Design the long side wall of a pallet shuttle's welded frame. y runs from its middle, h from the floor plate's underside.

- Room: 1,142 long, 126 high; the outer 110 mm at each end only 124 high.
- Fixed wheel housings at y = ±421, h = 60: spigot 71.9, four M6 screws at 45° on a 90 circle.
- Driven wheel housings, same spigot, at y = ±245.6: adjustable from 1 mm inward to 10 outward under chain pull; their M6 threads lie ±15 along and ±44 up from the axis.
- Each wheel may load the wall with 4.9 kN, upward, 35.5 mm outside its outer face.
- A shaft bearing, 52 outside, at y = 140.7, h = 84.
- A hex key and M8 screw with 16 mm washer must pass at y = ±352, anywhere from h = 48.5 to 83.5.
- It joins a 6 mm floor and 8 mm skirt ribs at y = ±180 and ±487. The floor's tabs, 30 wide, lie at y = ±110 and ±330; the ribs' tabs, 30 high, at h = 43.
- Cables cross at y = 124, h = 24 (25 mm grommet), and sensor leads at y = ±548, h = 68 (16 mm grommets).
- It holds M4 standoffs at y = ±52, h = 30 and 94, and M4 sensor screws at y = ±508, h = 85.5 and 107.5. M5 cover screws pass through it at y = ±555, h = 26 and 48.
- No boring after welding; 400 needed yearly.

The wall is both beam and wheel mount. I cut it by laser from 10 mm S355 and bore the seats while it is flat; small threads can wait until the frame is welded.

The fixed housings sit in 72 mm bores. A wheel's 4.9 kN presses there with 4,900 / (72 x 10) = 6.8 MPa. For the driven wheels the bore becomes a slot with 11 mm between its end centres. The load goes up into its straight upper flank, so the screws don't carry it in shear; they hold the housing against tilting and, by friction, against the chain. They run in 7.5 mm slots of the same travel. Above this big slot 30 mm of wall remains, below it 24; the screw slots take 7.5 mm out of each.

Two upright slots, 18 wide and 53 high, let screw, washer and key through at every height asked for. Notches in the lower edge fit over the floor's tabs, and 8.2 x 30.2 slots locate the ribs. The top edge steps down 2 mm at both ends. Further small holes take cover screws, standoffs and sensor leads.

The part in CadQuery (millimetres):

```python
"""Side wall, drawn flat. The sketch's x is the brief's y. Its upright is called z in the names,
and counts from 32 below the floor plate's underside: z = h + 32."""

import math
import cadquery as cq

SIDES = (1, -1)
CLEAR = {3: 3.4, 4: 4.5, 5: 5.5, 6: 6.6, 8: 9, 10: 11}  # clearance holes
LEAD_IN = 0.5  # chamfer on bores, spigots and shaft ends
PLAY = 0.2  # between pieces that are cut by laser
HALF_LENGTH = 575
DECK = 160
SHEET = 2
PANEL = 4
PANEL_BACK = HALF_LENGTH - PANEL
UNDER_DECK = DECK - SHEET
SEAM_Y = 460
EYE_Z = 128.5
LUG_Z = 69
LUG_SCREW_Y = 555
LUG_SCREW_PITCH = 22
EYE_SCREW_Y, EYE_SCREW_PITCH = 508, 22
WALL = 10
WALL_HALF = PANEL_BACK - 1
FLOOR = 6
FLOOR_TOP = 38
UNDERSIDE = FLOOR_TOP - FLOOR  # no screw stands out below it
TAB = 30
FLOOR_TABS = (-330, -110, 110, 330)
RIB, RIB_Y, RIB_TAB_Z = 8, (180, 487), 75
SIDE_HOLE = (124, 56)
CORNER_HOLE = (548, 100)
GROMMETS = {"Large grommet": (25, 19), "Small grommet": (16, 12)}  # hole and bore
CHAIN_PITCH = 12.7
TEETH = 15
LINKS = {"Short lane chain": 32, "Long lane chain": 76}
CHAIN_SLACK = 0.3  # off the lane chains' centre distances, so that they don't run tight
STROKE = 35  # of the lifting plates, whose M8 screws are reached through the upright slots
LANE_Z, LANE_OUTER_Y = 92, 421
SHAFT = 25
LANE_SHAFT_Z = 116
SHORT_RUN, LONG_RUN = (
    math.sqrt(((LINKS[chain] - TEETH) / 2 * CHAIN_PITCH - CHAIN_SLACK) ** 2 - (LANE_SHAFT_Z - LANE_Z) ** 2)
    for chain in ("Short lane chain", "Long lane chain")
)
LANE_INNER_Y = (SHORT_RUN + LONG_RUN) / 2
LANE_SHAFT_Y = LANE_INNER_Y - SHORT_RUN
BEARINGS = {"Shaft": (SHAFT, 52, 15, 33.6, 44), "Wheel": (30, 62, 16, 40, 52)}  # 6205-NR and 6206: bore, outside, width, the rings' shoulders
BEARING = BEARINGS["Shaft"][1]
HOUSING_BORE = 72
HOUSING_BOLTS = 90
TAKE_UP, TAKE_UP_SCREWS, TAKE_UP_SLOT = (-1, 10), (88, 30), 7.5  # a driven lane wheel slides so far from the lane shaft, which tensions its chain
FOLLOWER_Z = 80.5
LEG_SCREW_Y = 352
LEG_ACCESS = 18
DEVICE_PLATE_Z = 94
STANDOFFS = (104, 64)


def grid(centre, pitch):
    """The corners of a rectangular pattern; a pitch of 0 leaves two of them."""
    return sorted({(centre[0] + a * pitch[0] / 2, centre[1] + b * pitch[1] / 2) for a in SIDES for b in SIDES})


def housing_bolts(centre):
    return grid(centre, (HOUSING_BOLTS * math.sqrt(0.5),) * 2)


def take_up_screws():
    return grid((0, 0), TAKE_UP_SCREWS)


def wall_threads():
    """A side wall's tapped holes, by size, as (y, z)."""
    return {
        4: grid((0, DEVICE_PLATE_Z), STANDOFFS) + [hole for end in SIDES for hole in grid((end * EYE_SCREW_Y, EYE_Z), (0, EYE_SCREW_PITCH))],
        6: [hole for end in SIDES for hole in housing_bolts((end * LANE_OUTER_Y, LANE_Z))]}


def lug_screws(end):
    return grid((end * LUG_SCREW_Y, LUG_Z), (0, LUG_SCREW_PITCH))


def make_side_wall():
    wall = (
        cq.Workplane("XY")
        .pushPoints([(0, (UNDERSIDE + UNDER_DECK) / 2)])
        .rect(2 * WALL_HALF, UNDER_DECK - UNDERSIDE)
        .extrude(WALL)
        .pushPoints([(end * LANE_OUTER_Y, LANE_Z) for end in SIDES])
        .circle(HOUSING_BORE / 2)
        .cutBlind(WALL)
        .pushPoints([(LANE_SHAFT_Y, LANE_SHAFT_Z)])
        .circle(BEARING / 2)
        .cutBlind(WALL)
        .edges("%CIRCLE")
        .chamfer(LEAD_IN)
    )
    travel = TAKE_UP[1] - TAKE_UP[0]
    for end in SIDES:
        wheel_y = end * (LANE_INNER_Y + sum(TAKE_UP) / 2)
        wall = (
            wall
            # clears the end cover's bend
            .pushPoints([(end * (SEAM_Y + WALL_HALF) / 2, UNDER_DECK - SHEET / 2)])
            .rect(WALL_HALF - SEAM_Y, SHEET)
            .cutBlind(WALL)
            .pushPoints([(end * y, RIB_TAB_Z) for y in RIB_Y])
            .rect(RIB + PLAY, TAB + PLAY)
            .cutBlind(WALL)
            .pushPoints(lug_screws(end))
            .circle(CLEAR[5] / 2)
            .cutBlind(WALL)
            .pushPoints([(end * CORNER_HOLE[0], CORNER_HOLE[1])])
            .circle(GROMMETS["Small grommet"][0] / 2)
            .cutBlind(WALL)
            # the wheel's load bears on its upper flank
            .pushPoints([(wheel_y, LANE_Z)])
            .slot2D(travel + HOUSING_BORE, HOUSING_BORE)
            .cutBlind(WALL)
            .pushPoints([(wheel_y + y, LANE_Z + z) for z, y in take_up_screws()])
            .slot2D(travel + TAKE_UP_SLOT, TAKE_UP_SLOT)
            .cutBlind(WALL)
            # a lifting plate comes off at any height
            .pushPoints([(end * LEG_SCREW_Y, FOLLOWER_Z + STROKE / 2)])
            .slot2D(STROKE + LEG_ACCESS, LEG_ACCESS, 90)
            .cutBlind(WALL)
        )
    wall = (
        wall
        .pushPoints([(y, (UNDERSIDE + FLOOR_TOP) / 2) for y in FLOOR_TABS])
        .rect(TAB + PLAY, FLOOR)
        .cutBlind(WALL)
        .pushPoints([SIDE_HOLE])
        .circle(GROMMETS["Large grommet"][0] / 2)
        .cutBlind(WALL)
    )
    for d, points in wall_threads().items():
        wall = wall.pushPoints(points).circle(d / 2).cutBlind(WALL)
    return wall


result = make_side_wall()
```
